The turret holds a floor robot's driven axle and swivels endlessly to steer it. Datum: floor under the swivel axis; z up, y along the axle, mm.

- Axle Ø3 at z 12.5; wheels Ø25 between y 10.4 and 16.6 on both sides.
- Inside: crown gear Ø16.5 on the axle, y 3 to 8.25; pinion Ø11 on the swivel axis, z 17.3 to 22.1.
- The Ø3 spindle rises through the turret and guides it.
- A fixed PA6 sleeve rests on it at z 24, Ø10.2 outside and Ø7.8 inside; its bore narrows to Ø6.9 and closes at z 33.2.
- A cap closes the gears in from below and holds the axle's lower half. Its two hooks, 7 wide, rise at x ±14.4 to 15.7 and catch at z 14.
- Surrounding opening: Ø48.8.
- Loads: 50 N from the sleeve, up to 50 N on one wheel, 2.4 N of thrust at the floor.
- Yearly need: 200,000.

Three things mainly rub on this piece: axle, spindle and sleeve. Acetal can be the bearing for all of them, so I mould it with plain 3.1 mm holes and add no bushes.

It is split at the axle's height. The axle with its gear and wheels is laid in from below, and the cap supplies the other half of each bearing. 50 N on one wheel puts 61 N on the nearer 1.8 mm wall, or 11 MPa. The sleeve's end presses on about 35 mm², so 50 N makes 1.4 MPa.

A neck rises from the gear chamber into the sleeve, clear of it all round, and lengthens the guide on the spindle to 10 mm. The thrust of 2.4 N acts some 27 mm below the middle of that guide, and a short hole would let the turret tilt.

The deck has a slot for each of the cap's hooks. Bays 27.4 mm long clear the wheels; the 45 mm skirt leaves about 2 mm around.

CAD program (CadQuery, mm):

```python
"""Turret."""

import math
import cadquery as cq

WALL = 1.8  # sides of the gear chamber
THIN = 1.5  # deck and the chamber's roof; the skirt is 1.2 to 1.6
DRAFT = 1
DEEP_DRAFT = 0.6  # wheel bays, where they cut through the skirt
TURRET_R = 22.5
WHEEL_D = 25
AXLE_Z = WHEEL_D / 2
JOURNAL_RUN_D = 3.1
CAP_Z = 2.4
BOX_X, BOX_Y, BOX_Z = 11.6, 10.2, 24  # the turret's gear chamber, outside
WHEEL_BAY_X = 13.7
HOOK_X = 14.4
HOOK_T = 1.3
HOOK_W = 7
BARB = 0.6
NECK_D = 6
NECK_Z = 32.6


def lean(height, draft=DRAFT):
    return height * math.tan(math.radians(draft))


def wheel_bays(z0, z1, draft=0):
    y0, y1 = BOX_Y + 0.02, 2 * TURRET_R
    return (
        cq.Workplane("XY", origin=(0, 0, z0))
        .pushPoints([(0, (y0 + y1) / 2), (0, -(y0 + y1) / 2)])
        .rect(2 * WHEEL_BAY_X, y1 - y0)
        .extrude(z1 - z0, taper=draft)
    )


def turret_chamber(wall, z0, z1):
    outline = cq.Sketch().rect(2 * (BOX_X - wall), 2 * (BOX_Y - wall)).vertices().fillet(2.5 - wall)
    return cq.Workplane("XY", origin=(0, 0, z0)).placeSketch(outline).extrude(z1 - z0, taper=DRAFT)


deck = AXLE_Z + THIN
skirt_lean = lean(AXLE_Z - CAP_Z)
skirt_r = TURRET_R - THIN + 0.1  # inside, at the bottom

# deck and skirt
turret = (
    cq.Workplane("XZ")
    .polyline([
        (0, deck),
        (TURRET_R, deck),
        (TURRET_R, AXLE_Z),
        (TURRET_R - skirt_lean, CAP_Z),
        (skirt_r, CAP_Z),
        (skirt_r - skirt_lean, AXLE_Z),
        (0, AXLE_Z),
    ])
    .close()
    .revolve(360, (0, 0, 0), (0, 1, 0))
)
turret = turret.cut(wheel_bays(CAP_Z, AXLE_Z, DEEP_DRAFT)).cut(wheel_bays(AXLE_Z, deck))

# gear chamber
turret = turret.union(turret_chamber(0, deck, BOX_Z)).cut(turret_chamber(WALL, AXLE_Z, BOX_Z - THIN))

# neck, with its chamfer and journal hole
neck = (
    cq.Workplane("XZ")
    .polyline([
        (0, BOX_Z),
        (NECK_D / 2, BOX_Z),
        (NECK_D / 2 - lean(NECK_Z - 0.4 - BOX_Z), NECK_Z - 0.4),
        (NECK_D / 2 - lean(NECK_Z - BOX_Z) - 0.4, NECK_Z),
        (0, NECK_Z),
    ])
    .close()
    .revolve(360, (0, 0, 0), (0, 1, 0))
)
turret = (
    turret.union(neck)
    .faces(">Z").workplane()
    .cskHole(JOURNAL_RUN_D, JOURNAL_RUN_D + 2 * 0.2, 90, depth=NECK_Z - BOX_Z + THIN + 1)
)

axle = cq.Workplane("XZ", origin=(0, 0, AXLE_Z)).circle(JOURNAL_RUN_D / 2).extrude(BOX_Y + 1, both=True)
turret = turret.cut(axle)

# windows for the cap's hooks
window_x0, window_x1 = HOOK_X - BARB - 0.3, HOOK_X + HOOK_T
windows = (
    cq.Workplane("XY", origin=(0, 0, AXLE_Z))
    .pushPoints([((window_x0 + window_x1) / 2, 0), (-(window_x0 + window_x1) / 2, 0)])
    .rect(window_x1 - window_x0, HOOK_W + 0.2)
    .extrude(THIN)
)

result = turret.cut(windows)
```
